First gear of a servo's reduction, fixed on the motor's shaft. Heights are from the motor's mounting face.
- Shaft: plain, 1.5 mm, ending at 3.2. The motor's nose ends at 1.2.
- Drives a wheel of 51 teeth, module 0.3, 20°, profile shift −0.4, its teeth thinned by 0.06 mm for backlash, at 9.15 mm centres and a ratio of 5.1. The wheel lies from 1.6 to 2.6 and floats by up to 0.2.
- Turns in a 5.05 mm hole that is closed at 3.6.
- 7.6 mN m stalled, in both directions; up to 19,500 rpm.
- Greased, indoors.
- Fixed to the shaft by hand at assembly, without glue.
- 200,000 a year.

The ratio gives 10 teeth, and a shift of +0.4 limits their undercut and keeps the centres at 9.15. The tips are then 3.84 mm across, clear of the 5.05 mm hole.

The stalled tooth force is only 0.0076 / 0.0015 = 5 N, so free-cutting brass will do. It is turned from bar, bored, sized and hobbed. The root circle is 2.49 mm, which leaves 0.5 mm of wall round the bore.

The bore is 1.48, a press of 0.02 mm on the plain shaft. That stretches it by over 1%, past the elastic range, so the metal has to be ductile. The grip needed is small: 7.6 / 0.75 = 10 N at the shaft's surface. A tapered mouth at the lower end starts the press straight. A length of 1.8 mm, from 1.4 to 3.2, covers the wheel wherever it floats.

CAD program (FreeCAD, mm):

```python
"""Motor pinion, drawn upward from its lower end, which sits 1.4 above the motor's mounting face."""

import math
import FreeCAD as App
import Part
from FreeCAD import Vector

MOTOR_PINION = (0.3, 10, 0.4, 0)
PRESSURE_ANGLE = 20
MOTOR_PINION_L = 1.8
MOTOR_PINION_FIT = 0.02
CHAMFER = 0.3  # length of the bore's lead-in
PRESS_ANGLE = 60  # included angle of the lead-in
PRESS_FLARE = CHAMFER * math.tan(math.radians(PRESS_ANGLE / 2))
MOTOR_SHAFT_D = 1.5
MOTOR_PINION_BORE = MOTOR_SHAFT_D - MOTOR_PINION_FIT


def polar(r, degrees):
    return Vector(r * math.cos(math.radians(degrees)), r * math.sin(math.radians(degrees)), 0)


def tip_d(gear):
    module, teeth, shift, _ = gear
    return module * (teeth + 2 + 2 * shift)


def gear_outline(gear):
    """Involute teeth, the first on +X."""
    module, teeth, shift, thinning = gear
    pressure, pitch_r = math.radians(PRESSURE_ANGLE), module * teeth / 2
    base_r, root_r, tip_r = pitch_r * math.cos(pressure), pitch_r - module * (1.25 - shift), tip_d(gear) / 2
    thickness = module * (math.pi / 2 + 2 * shift * math.tan(pressure)) - thinning

    def half_angle(r):
        roll = math.acos(min(base_r / r, 1))
        return math.degrees(thickness / (2 * pitch_r) + math.tan(pressure) - pressure - math.tan(roll) + roll)

    def flank(side):
        curve = Part.BSplineCurve()
        curve.interpolate([polar(r, side * half_angle(r)) for r in radii])
        return curve.toShape()

    start_r, step = root_r + 0.5 * module, 360 / teeth
    radii = [start_r + (tip_r - start_r) * share for share in (0, 0.15, 0.35, 0.65, 1)]
    # one tooth and the rounded root after it
    tip = Part.Arc(*[polar(tip_r, side * half_angle(tip_r)) for side in (-1, 0, 1)]).toShape()
    root = Part.Arc(polar(start_r, half_angle(start_r)), polar(root_r, step / 2), polar(start_r, step - half_angle(start_r))).toShape()
    tooth = [flank(-1), tip, flank(1), root]
    edges = [edge.rotated(Vector(0, 0, 0), Vector(0, 0, 1), k * step) for k in range(teeth) for edge in tooth]
    return Part.Face(Part.Wire(Part.sortEdges(edges)[0]))


part = gear_outline(MOTOR_PINION).extrude(Vector(0, 0, MOTOR_PINION_L))
part = part.cut(Part.makeCylinder(MOTOR_PINION_BORE / 2, MOTOR_PINION_L))
part = part.cut(Part.makeCone(MOTOR_PINION_BORE / 2 + PRESS_FLARE, MOTOR_PINION_BORE / 2, CHAMFER))

result = part
Part.show(result)
```
